- First gear of a model servo, fixed on the motor's shaft.
- Shaft: 1.5 mm, knurled, ending 4.2 mm above the motor's face. A fixed boss round it is 1.2 mm high.
- Drives a brass wheel of 48 teeth, module 0.3, 20°, shift -0.4, on centres of 8.7 mm, at 4.8:1. The wheel lies 2.6 to 3.6 mm above the motor's face.
- The motor goes in with this gear already on it, through a 5.1 mm hole that ends 4.6 mm above the face.
- 7.5 mN m at stall, 17,000 rpm, both directions, greased.
- One per servo, 50,000 servos a year.

For 4.8:1 against 48 teeth it needs 10 teeth. At that count a 20° tooth is undercut, so a shift of +0.4 removes nearly all of it and matches the wheel's -0.4. The tip diameter is 3.84 mm, which passes the 5.1 mm hole with about 0.6 mm all round.

Tooth force is only 5 N, so brass C360 is strong enough. It is turned from rod and hobbed, with no hardening.

The wheel is 1 mm thick, but the pinion is 2.6 mm long, because the extra length grips the shaft. It sits from 1.5 to 4.1 mm above the motor's face, clear of the boss and fully on the shaft. The bore is 1.45 mm, so the knurl bites as it is pressed on. About 0.5 mm of brass remains between bore and tooth root.

CAD program (CadQuery, mm):

```python
"""Motor pinion. z = 0 is its lower end, 1.5 mm above the motor's face."""

import math
import cadquery as cq


class Gear:
    def __init__(self, teeth, module, shift, backlash, pressure_angle=20):
        self.teeth = teeth
        self.module = module
        self.shift = shift
        self.backlash = backlash
        self.pressure_angle = pressure_angle


BACKLASH = 0.03  # off each tooth
MOTOR_PINION = Gear(10, 0.3, 0.4, BACKLASH)
MOTOR_PINION_L = 2.6
MOTOR_PINION_BORE = 1.45  # the motor's knurled shaft is pressed in here


def tip_d(gear):
    return gear.module * (gear.teeth + 2 + 2 * gear.shift)


def root_d(gear):
    return gear.module * (gear.teeth - 2.5 + 2 * gear.shift)


def half_tooth(gear, r):
    """Half the angle that an involute tooth takes at radius r."""
    pressure = math.radians(gear.pressure_angle)
    pitch_r = gear.module * gear.teeth / 2
    thickness = gear.module * (math.pi / 2 + 2 * gear.shift * math.tan(pressure)) - gear.backlash
    here = math.acos(min(1, pitch_r * math.cos(pressure) / r))
    return thickness / 2 / pitch_r + math.tan(pressure) - pressure - (math.tan(here) - here)


def polar(r, angle):
    return r * math.cos(angle), r * math.sin(angle)


def toothed(gear):
    """A gear's outline, with a tooth on +x."""
    tip, root = tip_d(gear) / 2, root_d(gear) / 2
    middle = (root + tip) / 2
    pitch = 2 * math.pi / gear.teeth
    at_root, at_middle, at_tip = [half_tooth(gear, r) for r in (root, middle, tip)]
    outline = cq.Workplane("XY").moveTo(*polar(root, -at_root))
    for i in range(gear.teeth):
        angle = i * pitch
        outline = (
            outline
            .threePointArc(polar(middle, angle - at_middle), polar(tip, angle - at_tip))
            .threePointArc(polar(tip, angle), polar(tip, angle + at_tip))
            .threePointArc(polar(middle, angle + at_middle), polar(root, angle + at_root))
            .threePointArc(polar(root, angle + pitch / 2), polar(root, angle + pitch - at_root))
        )
    return outline.close()


pinion = (
    toothed(MOTOR_PINION)
    .extrude(MOTOR_PINION_L)
    .faces(">Z")
    .workplane(origin=(0, 0, 0))
    .hole(MOTOR_PINION_BORE)
)

result = pinion
```
